This frame holds two water tanks on a robot's deck and steadies the body shell and a handle.

Datum: deck top on the centre line; x rearward.
- Deck: M5 threads at x = -24 and 8, y = ±243.
- Tanks: outer sides at y = ±226, tops at z = 294, necks of 130 mm at x = -68, y = ±117. M6 threads in the outer sides at x = 0, z = 66 and 256, with heights that scatter by 2 mm. They sit in rubber nuts whose flanges stand out 2 mm, to y = ±228.
- Shell: underside at z = 299, M5 screws from above at x = 0, y = 0 and ±217; side walls at y = ±260.
- Handle tube: front at x = 56. Its lug lies at z = 299, with M5 screws from above at x = 46, y = ±9, and pulls 190 N along x.
- Lamp boards: three M3 standoffs per side at x = -50, z = 68, 158 and 248.
- Damp air; 1,000 a year.

One strip over both tanks reaches every fixing, so the part is a hat of 2 mm S235, laser-cut, folded four times and zinc plated. Its feet turn outward to the deck's threads and its crown lies under the shell.

The legs are 88 mm wide because they also carry the lamp boards ahead of the tank screws. The crown is 50 mm wide and sits further back, to keep metal behind the necks. A tongue runs back from it to the handle's lug.

The weakest section lies beside each neck, where a 142 mm cut-out leaves 27 mm of crown. The handle's 190 N bends the crown in its own plane: 95 N × 111 mm = 10.5 Nm, or 43 MPa.

The tank holes are upright slots, 6.6 × 11.6 mm, so they take up 2.5 mm either way. The shell and handle screws come from above into thin sheet, so their 6.4 mm holes take clinched nuts.

The model, in CadQuery:

```python
"""Tank hoop, drawn in its place in the robot: the brief's x = 0, z = 0 lies here at x = 214, z = 254."""

import cadquery as cq

SEAM = 1
SHELL_WALL = 4
LID_SEAM = 558
WELL = LID_SEAM - SEAM  # upper face of the shell over the crown
BAR_X = 164
BAR_Z = 412
RAIL_X = 288
MAST = (36, 14)
THIN = 2
CHASSIS_TOP = 162
DECK_REAR = CHASSIS_TOP + 90
FRAME_TOP = WELL - SHELL_WALL
HOOP_X = 214
HOOP_W = 40
HOOP_CROWN = 50
HOOP_Y = 228
HOOP_TOP = FRAME_TOP - THIN
WELL_NUT_Z = (320, 510)
TANK_Y = 117
TANK_Z = DECK_REAR + THIN
FILLER_X = 146
FILLER_D = 130
LIGHT_HOLES = (-90, 0, 90)
FAR = 900
CLEAR = {3: 3.4, 4: 4.5, 5: 5.5, 6: 6.6}  # ISO 273 clearance holes
SHANK = {4: 5.4, 5: 6.4, 6: 8.7}  # holes for self-clinching nuts


def grid(us, vs):
    return [(u, v) for u in us for v in vs]


def pair(half, about=0):
    return about - half, about + half


MAST_LUGS = grid([RAIL_X - MAST[0] / 2 - 10], pair(9))
HOOP_FEET = grid(pair(16, HOOP_X - 8), pair(HOOP_Y + 15))
SHELL_HOLES = grid([HOOP_X], (-217, 0, 217))

REAR = BAR_X - 18
FRONT = HOOP_X - HOOP_W / 2 + HOOP_CROWN
BRIM = HOOP_Y + 27

# half of the top hat section, with the inside bend radius THIN
hoop = (
    cq.Workplane("YZ", origin=(REAR, 0, 0))
    .moveTo(0, HOOP_TOP)
    .lineTo(HOOP_Y - THIN, HOOP_TOP)
    .tangentArcPoint((HOOP_Y, HOOP_TOP - THIN), relative=False)
    .lineTo(HOOP_Y, TANK_Z + 2 * THIN)
    .tangentArcPoint((HOOP_Y + 2 * THIN, TANK_Z), relative=False)
    .lineTo(BRIM, TANK_Z)
    .lineTo(BRIM, TANK_Z + THIN)
    .lineTo(HOOP_Y + 2 * THIN, TANK_Z + THIN)
    .tangentArcPoint((HOOP_Y + THIN, TANK_Z + 2 * THIN), relative=False)
    .lineTo(HOOP_Y + THIN, HOOP_TOP - THIN)
    .tangentArcPoint((HOOP_Y - THIN, HOOP_TOP + THIN), relative=False)
    .lineTo(0, HOOP_TOP + THIN)
    .close()
    .extrude(FRONT - REAR)
    .mirror("XZ", union=True)
)

# the crown stands further forward than the legs
behind_crown = (
    cq.Workplane(origin=(0, 0, HOOP_TOP - 16))
    .box(HOOP_X - HOOP_W / 2, 2 * FAR, FAR - HOOP_TOP + 16, centered=(False, True, False))
    .edges("|Y")
    .fillet(4)
)
before_legs = (
    cq.Workplane(origin=(HOOP_X + HOOP_W / 2, 0, 0))
    .box(FAR - HOOP_X - HOOP_W / 2, 2 * FAR, HOOP_TOP - 16, centered=(False, True, False))
    .edges("|Y")
    .fillet(4)
)
hoop = hoop.cut(behind_crown).cut(before_legs)

crown = cq.Workplane(origin=(0, 0, HOOP_TOP))
brim = cq.Workplane(origin=(0, 0, TANK_Z))
side = cq.Workplane("XZ")

hoop = hoop.cut(crown.pushPoints(grid([FILLER_X], pair(TANK_Y))).circle((FILLER_D + 12) / 2).extrude(THIN))
hoop = hoop.cut(brim.pushPoints(HOOP_FEET).circle(CLEAR[5] / 2).extrude(THIN))

# a tongue for the handle's mast
tongue = (
    cq.Workplane(origin=(HOOP_X, 0, HOOP_TOP))
    .box(RAIL_X - MAST[0] / 2 - 1 - HOOP_X, 44, THIN, centered=(False, True, False))
    .edges("|Z")
    .fillet(4)
)
hoop = hoop.union(tongue)
hoop = hoop.cut(crown.pushPoints([*SHELL_HOLES, *MAST_LUGS]).circle(SHANK[5] / 2).extrude(THIN))

# slots take up the tanks' shrinkage
hoop = hoop.cut(
    side.pushPoints([(HOOP_X, z) for z in WELL_NUT_Z])
    .slot2D(CLEAR[6] + 5, CLEAR[6], 90)
    .extrude(FAR, both=True)
)
hoop = hoop.cut(
    side.pushPoints([(BAR_X, BAR_Z + z) for z in LIGHT_HOLES])
    .circle(4.2 / 2)
    .extrude(FAR, both=True)
)

result = hoop
```
